To park a manipulator's wrist, this piece is pressed against a turning steel drum of 60 mm diameter, through a 25 mm opening in the tube round it. It mounts on the 20 mm rod of a bought air cylinder (80 mm bore, 5 mm stroke, 0.8 MPa), whose end has an M12 thread 20 mm deep and stops 8 mm from the drum when drawn back. It should hold 22 N m, must wear before the drum does, and is needed 60 times a year.

The cylinder presses with 4020 N. At the drum's 30 mm radius, 22 N m needs a friction of 0.18. That is plausible for dry brass on steel, but it has to be tested, and grease would spoil it.

Brass is softer than the drum, so the wear falls on the cheap piece. The face is a plain flat 24 mm disc, which passes the 25 mm opening. It first touches the drum along a line, where the pressure is about 360 MPa. The brass wears there and beds itself in, so I save a hollow face that would also need to be kept from turning.

The disc is 7 mm thick, which leaves 1 mm of air when the rod is back, well inside the stroke. Head and M12 stud are turned in one piece and parted off. The stud is 18 mm long, so it cannot bottom in the rod, and a 3 mm relief lets the head seat squarely.

CAD program (CadQuery, mm):

```python
"""Brake shoe."""

import cadquery as cq

PITCH = {4: 0.7, 5: 0.8, 6: 1, 8: 1.25, 10: 1.5, 12: 1.75, 16: 2}
EDGE = 0.5
LEAD = 1
SHOE_D = 24
SHOE_L = 7

SHOE_STUD = 18
SHOE_RELIEF = 3

root = 12 / 2 - 0.75 * PITCH[12]

result = (
    cq.Workplane("XY")
    .circle(SHOE_D / 2)
    .extrude(SHOE_L)
    .edges("%CIRCLE")
    .chamfer(EDGE)
    .faces(">Z")
    .workplane()
    .circle(root)
    .extrude(SHOE_RELIEF)
    .faces(">Z")
    .workplane()
    .circle(12 / 2)
    .extrude(SHOE_STUD - SHOE_RELIEF)
    .faces(">Z")
    .edges()
    .chamfer(LEAD)
)
```
